Our drone's satellite receiver contains a compass and stands on two masts, above the batteries. This part joins the masts' tops and carries the receiver. The masts are 8 mm across, with M4 threads in their ends, and stand at (0, ±12) from the receiver's centre, with the nose to −y.

The receiver is a disc of 62 mm with a flat underside, and weighs 45 g. It has three M3 threads, 6 mm deep, on a 34 mm circle at 0, 135 and 225° from +x. It goes on last, when the masts are already standing, and must come off without disturbing them. Nothing here may disturb the compass. Flight brings constant vibration. 150 a year.

Aluminium is not magnetic, so the plate can sit right under the compass. The five screws sit just as close, so they are stainless A2; plain steel would pull the compass off. The little magnetism that cold forming leaves in them is calibrated out with the receiver in place. I cut a disc of 44 mm from 4 mm sheet 5052 by laser, then drill and countersink it.

The order of fitting settles the screws. The mast screws go in from above and end up under the receiver, so their heads must be sunk. A 9 mm countersink is 2.25 mm deep and leaves 1.75 mm of full hole below it, which is why the plate is 4 mm thick.

The receiver's screws come from below, through 3.4 mm holes. An M3 × 8 screw reaches 4 mm into the 6 mm thread. All five screws have a nylon patch on the thread. Without it the vibration can work them loose, and the two mast screws would do so unseen under the receiver. The three holes follow the receiver's uneven spacing, so the receiver fits the plate one way only. The plate itself, though, also fits the masts after half a turn, and the compass would then point to the tail. So the laser also cuts a notch 3 mm wide and 2 mm deep in the edge at −y, which goes toward the nose; it leaves 3.5 mm of metal to the countersink. The receiver hides the notch later, so the compass heading is checked before the first flight. At 44 mm the disc leaves 3.3 mm of metal outside the receiver's three holes and stays hidden under the receiver.

The model, in OpenSCAD:

```openscad
// Mast plate.

$fn = 192;

CLEAR_M3 = 3.4;
CLEAR_M4 = 4.5;
SINK_D = 9;  // ISO 10642 M4
GPS_PCD = 34;
MAST_PITCH = 24;
MAST_PLATE_D = 44;
MAST_PLATE_T = 4;
NOTCH_W = 3;
NOTCH_DEPTH = 2;
SIDES = [1, -1];
eps = 0.01;

module hole(d) {
    translate([0, 0, -eps])
        cylinder(d = d, h = MAST_PLATE_T + 2 * eps);
}

module countersunk_hole(d, sink_d) {
    hole(d);
    // 90 degree countersink, drawn down to its tip
    translate([0, 0, MAST_PLATE_T - sink_d / 2])
        cylinder(r1 = 0, r2 = sink_d / 2 + eps, h = sink_d / 2 + eps);
}

difference() {
    cylinder(d = MAST_PLATE_D, h = MAST_PLATE_T);

    for (s = SIDES)
        translate([0, -s * MAST_PITCH / 2, 0])
            countersunk_hole(CLEAR_M4, SINK_D);

    // unevenly spaced, so that the receiver fits the plate one way only
    for (a = [0, 135, 225])
        rotate([0, 0, a])
            translate([GPS_PCD / 2, 0, 0])
                hole(CLEAR_M3);

    // a notch goes toward the nose, as the plate also fits the masts after half a turn
    translate([-NOTCH_W / 2, -MAST_PLATE_D / 2 - NOTCH_DEPTH, -eps])
        cube([NOTCH_W, 2 * NOTCH_DEPTH, MAST_PLATE_T + 2 * eps]);
}
```
